A slide switch sits behind the rear wall of a battery toy, and a child's finger has to reach it. Design the piece between finger and switch.

Take the switch's front face as datum, at the middle of its travel. The lever is 4 × 3 mm, stands 4 mm out of that face and moves 2 mm either way along its 4 mm side. The wall's inner face lies 1.4 mm from the datum and the wall is 1.2 thick. Its slot is 11 mm long and 5.9 high, opening to 6.5 at mid-length.

The piece must follow the lever without slack, keep the slot covered at both ends of travel, and never come out through it. Expect about 2 N from the finger. It is pushed on the lever by hand before the case is closed. We need 50,000 a year.

To cover an 11 mm slot while moving 2 mm each way, the flange must be longer than 15 mm; it is 15.6 × 7.4. That also makes it too big to leave through the slot. At 1 mm thick it slides freely between switch and wall.

The knob is 6.4 × 5.4 mm, so at full travel it reaches 5.2 mm from the middle, inside the slot's 5.5. It rises 6 mm from the flange's base and stands clear of the wall, with three grooves across its top for the finger.

A socket that fitted the lever on all faces would need close moulding. This one is 0.2 mm larger than the lever, and four small round ribs, together 0.04 mm tight across each pair, take up the slack. Cones at their mouths lead the lever in.

Injection-moulded ABS does all this in one piece, with the core forming the socket.

CAD program (FreeCAD, mm):

```python
"""Slider. The switch's ribbed finger slide; its flange covers the slot and keeps it in the case.
z = 0 is the flange's base, 0.1 in front of the switch's face; z points out through the wall, x along the travel."""

import math

import FreeCAD as App
import Part
from FreeCAD import Vector

DRAFT = 1.0  # walls
PLAY = 0.2  # of the socket over the lever
LEAD_IN = 0.4  # height of the cones at the ribs' mouths
LEVER_SIZE = (4, 3, 4)
KNOB_SIZE, FLANGE_SIZE, KNOB_GROOVE = (6.4, 5.4, 6), (15.6, 7.4, 1), 0.9  # the slider
KNOB_RIB_D, KNOB_RIB_FROM, KNOB_GRIP = 0.8, 2, 0.04  # its socket clears the lever's sides and end, and four ribs grip it


def rounded_rectangle(long, wide, corner, z):
    x, y = long / 2, wide / 2
    cx, cy = x - corner, y - corner
    up = Vector(0, 0, 1)
    return Part.Wire([
        Part.makeLine(Vector(x, -cy, z), Vector(x, cy, z)),
        Part.makeCircle(corner, Vector(cx, cy, z), up, 0, 90),
        Part.makeLine(Vector(cx, y, z), Vector(-cx, y, z)),
        Part.makeCircle(corner, Vector(-cx, cy, z), up, 90, 180),
        Part.makeLine(Vector(-x, cy, z), Vector(-x, -cy, z)),
        Part.makeCircle(corner, Vector(-cx, -cy, z), up, 180, 270),
        Part.makeLine(Vector(-cx, -y, z), Vector(cx, -y, z)),
        Part.makeCircle(corner, Vector(cx, -cy, z), up, 270, 360),
    ])


def drafted_block(size, corner):
    long, wide, high = size
    inset = high * math.tan(math.radians(DRAFT))
    base = rounded_rectangle(long, wide, corner, 0)
    top = rounded_rectangle(long - 2 * inset, wide - 2 * inset, corner - inset, high)
    return Part.makeLoft([base, top], True, True)


slider = drafted_block(FLANGE_SIZE, 1).fuse(drafted_block(KNOB_SIZE, 0.8)).removeSplitter()

rims = []
for edge in slider.Edges:
    c = edge.CenterOfMass
    outside_knob = abs(c.x) > KNOB_SIZE[0] / 2 or abs(c.y) > KNOB_SIZE[1] / 2
    knob_top = abs(c.z - KNOB_SIZE[2]) < 1e-4
    shoulder = abs(c.z - FLANGE_SIZE[2]) < 1e-4 and outside_knob
    if knob_top or shoulder:
        rims.append(edge)
slider = slider.makeFillet(0.4, rims)

grooves = [
    Part.makeCylinder(KNOB_GROOVE / 2, 2 * KNOB_SIZE[1],
                      Vector(i * 1.6 * KNOB_GROOVE, -KNOB_SIZE[1], KNOB_SIZE[2] + 0.05), Vector(0, 1, 0))
    for i in (-1, 0, 1)
]
long, wide, deep = (size + PLAY for size in LEVER_SIZE)
socket = Part.makeBox(long, wide, deep, Vector(-long / 2, -wide / 2, 0))
slider = slider.cut(grooves + [socket])

x, y = ((size - KNOB_GRIP + KNOB_RIB_D) / 2 for size in LEVER_SIZE[:2])
ribs = []
for px, py in ((x, 0), (-x, 0), (0, y), (0, -y)):
    ribs.append(Part.makeCylinder(KNOB_RIB_D / 2, deep - KNOB_RIB_FROM, Vector(px, py, KNOB_RIB_FROM)))
    ribs.append(Part.makeCone(KNOB_RIB_D / 4, KNOB_RIB_D / 2, LEAD_IN, Vector(px, py, KNOB_RIB_FROM - LEAD_IN)))

result = slider.multiFuse(ribs).removeSplitter()
Part.show(result)
```
